On a 7,200 rpm spindle shaft this nut clamps the inner rings of the two nose bearings against a shoulder, and must not work loose. The rear bearing's inner ring is 10 mm in the bore and 12.9 mm outside, with the standing outer ring and seal close round it; measured back from that bearing's face, the shaft's M10 x 0.5 thread runs from 0.6 to 6.1 mm. The nut is tightened by spanner with the shaft out of its housing, and the shaft then slides in through a 16.5 mm bore, in which the nut turns. One goes on each of 1,000 spindles a year.

The nut may touch only the turning inner ring. It therefore starts with a 12.5 mm neck, inside the ring's 12.9 mm, and the neck's 1 mm length holds the wider body off the standing ring and its seal.

The body is 15 mm across, which leaves 0.75 mm all round in the 16.5 mm bore. Two flats 13 mm across take an ordinary open spanner and keep 1.5 mm of wall outside the thread. They lie opposite each other, so the nut stays balanced at speed, and they cover the rear 2.5 mm, where the spanner is clear of the bearing.

At 5 mm long the nut engages 4.2 mm of full thread, more than eight turns of the 0.5 mm pitch. Thread lock holds it, so it needs no slot, tab or second nut.

It is turned and threaded from 42CrMo4 bar in one clamping, which keeps the clamping face square to the thread, then blackened.

The model, in build123d:

```python
"""Locknut."""

from collections import namedtuple
from math import radians, tan
from build123d import *

EDGE = 0.2
LOCK_THREAD = 10
LOCKNUT_L = 5
LOCKNUT_AF = 13
ABUT_D = 12.5
Step = namedtuple("Step", "d0 d1 z0 z1 edge", defaults=[EDGE])


def steps(origin, *rows, edge=EDGE):
    """A turned contour from rows of (diameter, end), or (diameter, diameter, end) for a cone."""
    ends = [0] + [row[-1] - origin for row in rows]
    return [Step(row[0], row[-2], z0, z1, edge) for row, z0, z1 in zip(rows, ends, ends[1:])]


LOCKNUT_OUT, LOCKNUT_IN = steps(0, (ABUT_D, 1), (15, LOCKNUT_L)), steps(0, (LOCK_THREAD, LOCKNUT_L))


def contour(rows, inside=False):
    """The corners (radius, z) of turned steps, with their free edges broken."""
    way, points = (-1 if inside else 1), []
    for before, step, after in zip([None, *rows], rows, [*rows[1:], None]):
        r0, r1 = step.d0 / 2, step.d1 / 2
        drops = (way * (r0 - before.d1 / 2) if before else 1, way * (r1 - after.d0 / 2) if after else 1)
        c0, c1 = (step.edge if r0 == r1 and drop > step.edge + 0.15 else 0 for drop in drops)
        points += [(r0 - way * c0, step.z0), (r0, step.z0 + c0), (r1, step.z1 - c1), (r1 - way * c1, step.z1)]
    return list(dict.fromkeys((round(r, 5), round(z, 5)) for r, z in points))


def half_section(outside, bore=()):
    """The sketch that a turned piece is revolved from."""
    length = outside[-1].z1
    inner = contour(bore, inside=True) if bore else [(0, 0), (0, length)]
    if inner[-1][1] < length - EDGE:
        inner = [*inner[:-2], (bore[-1].d1 / 2, bore[-1].z1), (0, bore[-1].z1 + drill_point(bore[-1].d1)), (0, length)]
    with BuildSketch(Plane.XZ) as sketch:
        with BuildLine():
            Polyline(*contour(outside), *inner[::-1], close=True)
        make_face()
    return sketch.sketch


def drill_point(d):
    """The height of a 140 degree drill point."""
    return d / 2 * tan(radians(20))


def outside_flats(across, count, z):
    """What is cut away, from height z, to leave evenly spaced flats."""
    with BuildSketch(Plane.XY.offset(z)) as sketch:
        with PolarLocations(across, count):
            Rectangle(across, 2 * across)
    return sketch.sketch


with BuildPart() as nut:
    revolve(half_section(LOCKNUT_OUT, LOCKNUT_IN), Axis.Z)
    extrude(outside_flats(LOCKNUT_AF, 2, LOCKNUT_L / 2), LOCKNUT_L / 2, mode=Mode.SUBTRACT)

result = nut.part
```
